- Pivot between a lifting link and the fork at its end, on a hand-guided load arm.
- In the link: two spherical roller bearings, bore 40, 28 wide, centred 98 either side of the middle. The link turns through about 60°.
- In the fork: 40 mm holes in two 10 mm plates, whose outer faces are 250 apart.
- Bearing rings, a spacer tube and shims fill the space between the plates. They must end up clamped tight, so that the inner rings don't creep.
- Load: 65 kN across, shared by both bearings.
- Goes in from one side, and must come out for service.
- Yearly: 80.

Each half carries 32.5 kN from a bearing's centre at 98 to a plate's middle at 120. That is 22 mm of lever, 715 N m and 114 MPa in a 40 mm shaft. 42CrMo4 takes this easily.

The pin is turned and then ground, 0.02 under 40, so that it slides through both bearings by hand.

It has no head. A plain pin can go in and out from either side, and both ends are tapped M10, 22 deep, for a screw and a washer. It is 248 long, 1 short of each plate's outer face. The washers therefore bear on the plates and not on the pin, and the screws draw the fork together on the bearing rings. A pin as long as the fork is wide could stop the washers first.

Chamfers of 1 lead it in.

The part in FreeCAD (millimetres):

```python
"""Elbow pin."""

import FreeCAD as App
import Part
from FreeCAD import Vector

G18, G38, G12 = 9.73, 16.66, 20.96
PITCH = {5: 0.8, 6: 1, 8: 1.25, 10: 1.5, 12: 1.75, 16: 2, 20: 2.5, G18: 0.907, G38: 1.337, G12: 1.814}
TAP_DRILL = {5: 4.2, 6: 5, 8: 6.8, 10: 8.5, 12: 10.2, 16: 14, 20: 17.5, G18: 8.8, G38: 15.25, G12: 19.15}
SLIP = 0.02
PIN_D = 40
PIN_SHORT = 1
SIDE_Y = 115
SIDE_T = 10
X, Z = Vector(1, 0, 0), Vector(0, 0, 1)


def tap(size, depth):
    """A blind tapped hole under the origin, drilled three pitches deeper."""
    core, end = TAP_DRILL[size], depth + 3 * PITCH[size]
    thread = Part.makeCylinder(size / 2, depth, Z * -depth)
    drilled = Part.makeCylinder(core / 2, end, Z * -end)
    tip = Part.makeCone(0, core / 2, 0.3 * core, Z * -(end + 0.3 * core))
    return thread.multiFuse([drilled, tip]).removeSplitter()


d = PIN_D
length = 2 * (SIDE_Y + SIDE_T - PIN_SHORT)
screw = 10
play = SLIP

r, end = (d - play) / 2, length / 2
pin = Part.makeCylinder(r, length, Z * -end)
pin = pin.makeChamfer(1, [e for e in pin.Edges if isinstance(e.Curve, Part.Circle)])

hole = tap(screw, 2.2 * screw).translated(Z * end)
pin = pin.cut(hole)
pin = pin.cut(hole.rotated(Vector(0, 0, 0), X, 180))

result = pin
Part.show(result)
```
